This is the muscle of an evaporation engine: a coated film that straightens in damp air and curls in dry air, moving a weight at its tip. One design must serve every post.

- Film 25 µm thick, with about 3 µm of spore coat on one face. The coat bends it to a radius of 22 mm in damp air, 9.4 mm at middling humidity and 5 mm in dry air.
- Root: a slit 0.15 mm wide and 1.5 mm deep in the post's tip.
- Tip: a slit 1 mm deep in a weight of 0.015 g, 2.6 mm long.
- On the inner posts a ring stands 15.2 mm out from the post's tip. Keep the weight 1 mm clear of it, even with the film straight.
- Wet paper lies 7.2 mm to each side of the post's mid-plane; stay 3 mm clear.
- 900 a year.

The tightest post sets the length for all. From its tip to the ring there are 15.2 mm; less the 2.6 mm weight and 1 mm of clearance, 11.6 mm remain. I take 11.5 mm free, plus 1.5 mm in the post and 1 mm in the weight: 14 mm in all. At middling humidity the free part curls by 11.5 / 9.4 rad, or 70°. Both ends stay bare and straight, to enter their slits.

The width of 6 mm leaves 4.2 mm to the paper on each side. It also has to carry the weight: held level, the film sags about 3 mm under 0.15 mN, which is tolerable. A strip half as wide would sag twice as much.

PET is cheap as thin film and takes up little water itself, so the coat alone does the bending. The strips are cut flat and then coated on one face; no forming is needed.

The model, in CadQuery:

```python
"""Strip. The origin is the tip of the post. The coat lies on the hollow face; both ends are bare and straight, where the slits hold them."""

from math import cos, radians, sin
import cadquery as cq

ROOT_L, TIP_L = 1.5, 1  # the slits in post and weight; the film goes in to the bottom
STRIP_L, STRIP_W = 14, 6
FILM_T = 0.025
FREE_L = STRIP_L - ROOT_L - TIP_L
CURL = 70  # at middling humidity
CURL_R = FREE_L / radians(CURL)

bow_end = (CURL_R * sin(radians(CURL)), CURL_R * (1 - cos(radians(CURL))))
path = (
    cq.Workplane("XY")
    .moveTo(-ROOT_L, 0)
    .lineTo(0, 0)
    .tangentArcPoint(bow_end, relative=False)
    .polarLine(TIP_L, CURL)
    .wire()
)

film = cq.Workplane("YZ", origin=(-ROOT_L, 0, 0)).rect(FILM_T, STRIP_W).sweep(path)

result = film
```
